- A hand-pulled slide that locks a tap-off box to its trunking; two per box, 40,000 a year.
- Datum (mm): trunking face z 0, trunking's middle y 0, slide's middle x 0.
- Trunking edge at y 54, with a lip 3 thick; 5 free behind it, 25 deep.
- Box: back face z 12; guides 25.4 apart; outer wall about y 78. A rib 2.4 wide at x −8.5 ends at y 74 and stops the slide when shut.
- Steel keeper behind the slide: z 2.7 to 5.7, from y 62 outward.
- Travel 4.5 outward; must stay open or shut by itself, using notches in the +x guide at y 60.7 and 65.2.
- Lock pin at y 68: Ø5 blocks the shut slide, its Ø2.8 neck frees it.
- Pull on the lip: up to 40 N.
- While shut, it must stop the box at least 20 before home.

Claw, spring and lock fit in one moulding, so the clamp is injection moulded in PA6-GF30, which is stiff enough for the claw and can still flex as a spring.

The body is a 6 mm plate. The claw reaches 3.7 mm behind the lip and clears the trunking by 0.8 mm when pulled out. With 40 N at 9 mm from the keeper's edge, the slotted plate sees 360 N·mm / 79 mm³, under 5 MPa.

The claw continues as a toe to z −22. On a shut clamp it meets the trunking's edge 22 mm before the box is home.

Slits free an arm 1.7 mm thick and about 16 mm long, whose nose drops into the guide's notches. It bends some 0.8 mm, a strain of about 0.8 %. The keyhole has a 5.6 mm round end for the pin and a 3.3 mm slot for its neck. The stem meets the keeper after 4.5 mm and ends the travel. At the outer end, an edge turned back 4 mm gives a fingertip hold.

CAD program (build123d, mm):

```python
"""Clamp."""

from functools import cache
from build123d import *

BACK = 12
SHELL = 2.5
CASING, CASING_LIP = 54.3, 3
CLAMP_W = 25
CLAMP_T = 6
CLAMP_TOP = 87
CLAMP_LIFT = 4.5
CLAW = 4
TOE = -22
CLAMP_PLAY = 0.15  # in its guide, and behind the lip
CLAMP_Z, CLAW_Z = BACK - CLAMP_PLAY, -CASING_LIP - CLAMP_PLAY
DETENT_T, DETENT_Y, DETENT_ROOT, DETENT = 1.7, 60.7, 77, 1  # a spring arm and its nose
STOP_X, STOP_Y = -8.5, 74
KEEPER_Y = 62
LOCK_Y = 68
LOCK_D = 5
LOCK_NECK = 2.8
ADD, CUT = Mode.ADD, Mode.SUBTRACT


def level(x, y, z0, z1):
    return Plane((x, y, z0), (1, 0, 0), (0, 0, z1 - z0))


def pad(x0, x1, y0, y1, z0, z1, draft=0.0, r=0.0, mode=ADD):
    """A rectangle at z0, drawn to z1 and narrowing by its draft."""
    with BuildSketch(level((x0 + x1) / 2, (y0 + y1) / 2, z0, z1)) as plan:
        RectangleRounded(abs(x1 - x0), abs(y1 - y0), r) if r else Rectangle(abs(x1 - x0), abs(y1 - y0))
    return extrude(plan.sketch, abs(z1 - z0), taper=draft, mode=mode)


def pegs(points, d, z0, z1, draft=0.0, mode=ADD):
    """Round bosses or holes, d across at z0."""
    with BuildSketch(*[level(x, y, z0, z1) for x, y in points]) as plan:
        Circle(d / 2)
    return extrude(plan.sketch, abs(z1 - z0), taper=draft, mode=mode)


def prism(plane, points, depth, draft=0.0, mode=ADD):
    with BuildSketch(plane) as plan:
        Polygon(*points, align=None)
    face = plan.sketch.face()
    return extrude(face if face.normal_at().dot(plane.z_dir) * depth > 0 else -face, abs(depth), taper=draft, mode=mode)


def latch(top):
    """A slide whose claw goes behind the casing's lip. A detent holds it shut or open; while it is shut, its toe keeps the box off the trunking."""
    half, rear, stem, tip = CLAMP_W / 2, CLAMP_Z - CLAMP_T, KEEPER_Y - CLAMP_LIFT, CASING - CLAW
    with BuildPart() as slide:
        pad(-half, half, CASING + 0.3, top, CLAMP_Z, rear, 1)
        nose = [(half - 0.5, 1.75), (half + DETENT, 0.25)]
        prism(Plane.XY.offset(CLAMP_Z), [(x, DETENT_Y - dy) for x, dy in nose] + [(x, DETENT_Y + dy) for x, dy in nose[::-1]], -CLAMP_T, 1)
        with BuildPart():  # claw and toe
            prism(Plane.YZ.offset(-half), [(CASING + 0.3, CLAMP_Z), (CASING + 0.15, CLAW_Z), (tip + 1.5, CLAW_Z), (tip, CLAW_Z - 0.8),
                                          (tip + 0.2, TOE), (stem - 0.3, TOE), (stem, rear), (stem, CLAMP_Z)], CLAMP_W)
            pad(-half, half, 40, top, CLAMP_Z, TOE, 1, mode=Mode.INTERSECT)
            for way in (1, -1):
                pad(way * 1.1, way * 9.8, 40, CASING + 0.5, TOE, CLAW_Z - 3.5, 0.6, mode=CUT)
        # slits that free the detent's arm, the stop's slot, a coring and the keyhole
        slit = half - DETENT_T - 1.7
        pad(slit, half - DETENT_T, stem + 0.1, DETENT_ROOT, rear, CLAMP_Z, 0.6, 0.6, CUT)
        pad(slit, half + 2, stem + 0.1, DETENT_Y - 1.8, rear, CLAMP_Z, 0.6, 0.6, CUT)
        pad(STOP_X - 1.5, STOP_X + 1.5, stem + 3, STOP_Y + 0.06, rear, CLAMP_Z, 0.6, mode=CUT)
        pad(4.7, slit - 2.2, stem + 2, STOP_Y - 2.5, rear, CLAMP_Z - SHELL, 1, mode=CUT)
        pegs([(0, LOCK_Y)], LOCK_D + 0.6, rear, CLAMP_Z, 0.6, CUT)
        pad(-LOCK_NECK / 2 - 0.25, LOCK_NECK / 2 + 0.25, LOCK_Y - CLAMP_LIFT - 2, LOCK_Y, rear, CLAMP_Z, 0.6, 1.2, CUT)
    return slide.part


@cache
def make_clamp():
    half, rear, body = CLAMP_W / 2, CLAMP_Z - CLAMP_T, latch(CLAMP_TOP)
    with BuildPart() as clamp:
        add(body)
        pad(0.1 - half, half - 0.1, CLAMP_TOP - 3, CLAMP_TOP - 0.1, rear, rear - 4, 1)
        pad(-5, 5, STOP_Y, CLAMP_TOP - 5.5, rear, CLAMP_Z, 0.6, 1.5, CUT)
        pegs([(0, CLAMP_TOP - 5.7)], 2.6, rear, CLAMP_Z, 0.6, CUT)
        for way in (1, -1):
            pad(way * 7, way * 10, DETENT_ROOT + 2, CLAMP_TOP - 4, rear, CLAMP_Z - SHELL, 1, mode=CUT)
    return clamp.part


result = make_clamp()
```
